The electrical cabinet at the rear of a spraying robot needs its sides and roof. Front wall, floor and door frame are separate sheets, joined to it later.

Measure from the cabinet's front plane, the deck and the centre line.
- The deck is 600 mm wide.
- The mounting plate inside is 510 mm wide up to a height of 418 mm, and narrows to 350 mm at 565 mm. Its devices reach 119 mm back, and wires need room behind them.
- The roof carries a console 300 mm wide and a holder 340 mm wide. Cables pass up through a 40 mm grommet 38 mm back. An aerial with an M12 thread stands 43 mm back, 185 mm to the right.
- A battery switch sits in the right wall, 108 mm back and 280 mm up, with a 30 mm neck and two M4 screws 48 mm apart vertically.
- Spray and wash-down. 20 a year.

Water finds seams, so both sides, both shoulders and the roof are one strip of 1.5 mm 304 with four bends. Stainless sheet needs no coating that a scratch could open, and it welds directly to the other walls.

The sides rise straight to 418 mm at the deck's full 600 mm width. From there they slope in to a flat roof 410 mm wide at 612 mm, following the mounting plate and still seating the 340 mm holder. The depth is 148 mm, which leaves 29 mm behind the deepest device for wires.

All openings are cut in the flat: 40 mm for the grommet, 12.3 mm for the aerial, and 32 mm with two 4.5 mm holes for the switch. The bends have an inner radius of 1.5 mm, equal to the sheet. The bottom is left open for the floor sheet.

The part in CadQuery (millimetres):

```python
"""Cabinet shell."""

import cadquery as cq

HALF = 300  # half the width of deck and cabinet
DECK = 40
DECK_Z = 300
DECK_TOP = DECK_Z + DECK / 2
CAB_X = 772
CAB_L = 148
CAB_H = 612
CAB_KNEE = 418
CAB_TOP_W = 410
SHEET = 1.5
CAB_TOP = DECK_TOP + CAB_H
WAY_X, WAY_D = 810, 40  # cable way into the console
AERIAL_AT = (815, 185, CAB_TOP)
AERIAL_D = 12
ISOLATOR_AT = (880, 600)
ISOLATOR_SCREWS = 48
CLEAR = {3: 3.4, 4: 4.5, 5: 5.5, 6: 6.6, 8: 9, 10: 11, 14: 15}


def about(size):
    return (-size / 2, size / 2)


def gable(half, knee, top_half, high):
    """An outline with sloping shoulders, anticlockwise from its lower right corner."""
    side = [(half, 0), (half, knee), (top_half, high)]
    return side + [(-y, z) for y, z in reversed(side)]


CAB_OUTLINE = gable(HALF, CAB_KNEE, CAB_TOP_W / 2, CAB_H)

top = cq.Workplane("XY", origin=(0, 0, CAB_H))
isolator = cq.Workplane("ZX", origin=(ISOLATOR_AT[0] - CAB_X, HALF, ISOLATOR_AT[1] - DECK_TOP))

shell = (
    cq.Workplane("YZ")
    .polyline(CAB_OUTLINE)
    .close()
    .extrude(CAB_L)
    .edges("|X and (not <Z)")
    .fillet(2 * SHEET)  # inner bend radius plus the sheet
    .faces("<X or >X or <Z")
    .shell(-SHEET)
    .copyWorkplane(top)
    .pushPoints([(WAY_X - CAB_X, 0)])
    .hole(WAY_D, SHEET)
    .copyWorkplane(top)
    .pushPoints([(AERIAL_AT[0] - CAB_X, AERIAL_AT[1])])
    .hole(AERIAL_D + 0.3, SHEET)
    .copyWorkplane(isolator)
    .pushPoints([(0, 0)])
    .hole(32, SHEET)
    .copyWorkplane(isolator)
    .pushPoints([(z, 0) for z in about(ISOLATOR_SCREWS)])
    .hole(CLEAR[4], SHEET)
)

result = shell
```
